Fitters reach a robot joint's electronics through the open end of its cast aluminium barrel. Design the lid.

The barrel is 164 mm outside. Its machined mouth is 140 mm in diameter and 16 mm deep, with a 0.5 mm chamfer at its edge, and the rim between can be drilled and tapped. On one side the barrel has six cooling grooves, 4 mm wide, 3 mm deep and 9 mm apart, which run out at the end face; air should pass on along them. Inside, nothing comes nearer than 7 mm below the end face.

Cardboard dust must stay out, also after the lid has been off many times. It will sit tight after a year, and nobody should have to hammer it or scratch the seal's seat. The lid is in plain view at the robot's elbow, 1.9 m above the floor as the arm stands. 400 a year.

Dust is kept out by an O-ring on a spigot, not by a flat gasket that tears when the lid comes off. The spigot is 139.9 mm in diameter and 6 mm long. Its groove leaves 1.6 mm for a 2 mm cord, a squeeze of 20%, and the cord is greased so that it slides.

The lid is turned from 6061-T6: spigot, groove and outside are all round. It is 12 mm high, hollowed to a 2.5 mm top to save weight on the arm, and has a 3 mm radius at its visible edge.

Three M4 screws on a 151 mm circle lie outside the seal, so their holes let no dust in. Their heads are sunk.

Two notches, 1.5 mm deep, at opposite sides of the seat take a screwdriver, well away from the O-ring. Six grooves in the edge carry on those of the barrel.

The model, in FreeCAD:

```python
"""Medium cap. It seats on the barrel's end face at z = 0, with its top toward +z."""

import math
import FreeCAD as App
import Part
from FreeCAD import Vector

CLEAR = {2.5: 2.9, 3: 3.4, 4: 4.5, 5: 5.5, 6: 6.6, 8: 9, 10: 11, 12: 13.5, 16: 17.5}
SINK = {3: 6.2, 4: 7.8, 5: 9.5, 6: 11, 8: 14.5, 10: 18}  # counterbores
FLUTE_W = 4
FLUTE_DEPTH = 3
FLUTE_PITCH = 9

CAP_ANGLES = (60, 180, 300)
barrel, rim_d = 164, 140
cap_h, cap_pcd, cap_m, flutes = 12, 151, 4, 6
PRY_D, PRY_DEPTH = 12, 1.5  # two notches under each cap take a screwdriver
CAP_T, CAP_R, CAP_SPIGOT, CORD, GROOVE_Z = 2.5, 3, 6, 2, (-4.3, -1.7)
DOWN = Vector(0, 0, -1)
OVER = Vector(0, 0, 1)


def circle(d, angles, z=0):
    """Places on a bolt circle."""
    return [Vector(d / 2 * math.cos(math.radians(a)), d / 2 * math.sin(math.radians(a)), z) for a in angles]


def section(*points):
    """The half section of a round piece, as (diameter, z).

    A third number at a square corner is its chamfer, or its radius if negative.
    """
    corners = [Vector(p[0] / 2, 0, p[1]) for p in points]
    ends = []
    for i, p in enumerate(points):
        corner = corners[i]
        r = abs(p[2]) if len(p) > 2 else 0
        before = (corners[i - 1] - corner).normalize() * r
        after = (corners[(i + 1) % len(corners)] - corner).normalize() * r
        ends.append((corner + before, corner + after))
    edges = []
    for i, p in enumerate(points):
        start, end = ends[i]
        edges.append(Part.LineSegment(ends[i - 1][1], start).toShape())
        size = p[2] if len(p) > 2 else 0
        if size > 0:
            edges.append(Part.LineSegment(start, end).toShape())
        elif size < 0:
            middle = corners[i] + (start + end - corners[i] * 2) * (1 - math.sqrt(0.5))
            edges.append(Part.Arc(start, middle, end).toShape())
    return Part.Face(Part.Wire(edges))


def drill(d, depth, places, direction=DOWN):
    return [Part.makeCylinder(d / 2, depth, p, direction) for p in places]


def counterbore(m, sunk, depth, places):
    return drill(SINK[m], sunk, places) + drill(CLEAR[m], depth, places)


def flute_lines():
    """Each flute's y, and the x of its floor."""
    ys = [(k - (flutes - 1) / 2) * FLUTE_PITCH for k in range(flutes)]
    return [(y, round(math.sqrt(barrel ** 2 / 4 - y ** 2) - FLUTE_DEPTH, 1)) for y in ys]


def flute(length, x, y):
    """Its outline, from the tip of its round end at (x, y) out past the rim."""
    r = FLUTE_W / 2
    a, b = Vector(x + r, y + r, 0), Vector(x + r, y - r, 0)
    c, d = Vector(x + length, y - r, 0), Vector(x + length, y + r, 0)
    return Part.Face(Part.Wire([
        Part.Arc(a, Vector(x, y, 0), b).toShape(),
        Part.LineSegment(b, c).toShape(),
        Part.LineSegment(c, d).toShape(),
        Part.LineSegment(d, a).toShape(),
    ]))


groove_d = rim_d - 1.6 * CORD
spigot, inside = rim_d - 0.1, rim_d - 8

profile = section((0, cap_h), (barrel, cap_h, -CAP_R), (barrel, 0, 0.5), (spigot, 0),
                  (spigot, GROOVE_Z[1]), (groove_d, GROOVE_Z[1]), (groove_d, GROOVE_Z[0]), (spigot, GROOVE_Z[0]),
                  (spigot, -CAP_SPIGOT, 0.5), (inside, -CAP_SPIGOT), (inside, cap_h - CAP_T, -1), (0, cap_h - CAP_T))
lid = profile.revolve(Vector(0, 0, 0), Vector(0, 0, 1), 360)

cuts = counterbore(cap_m, cap_m + 0.5, cap_h, circle(cap_pcd, CAP_ANGLES, cap_h))
cuts += drill(PRY_D, PRY_DEPTH, circle(barrel, (90, 270)), OVER)
for y, floor in flute_lines():
    cuts.append(flute(4 * FLUTE_DEPTH, floor, y).extrude(Vector(0, 0, cap_h)))
for tool in cuts:
    lid = lid.cut(tool)

result = lid.removeSplitter()
Part.show(result)
```
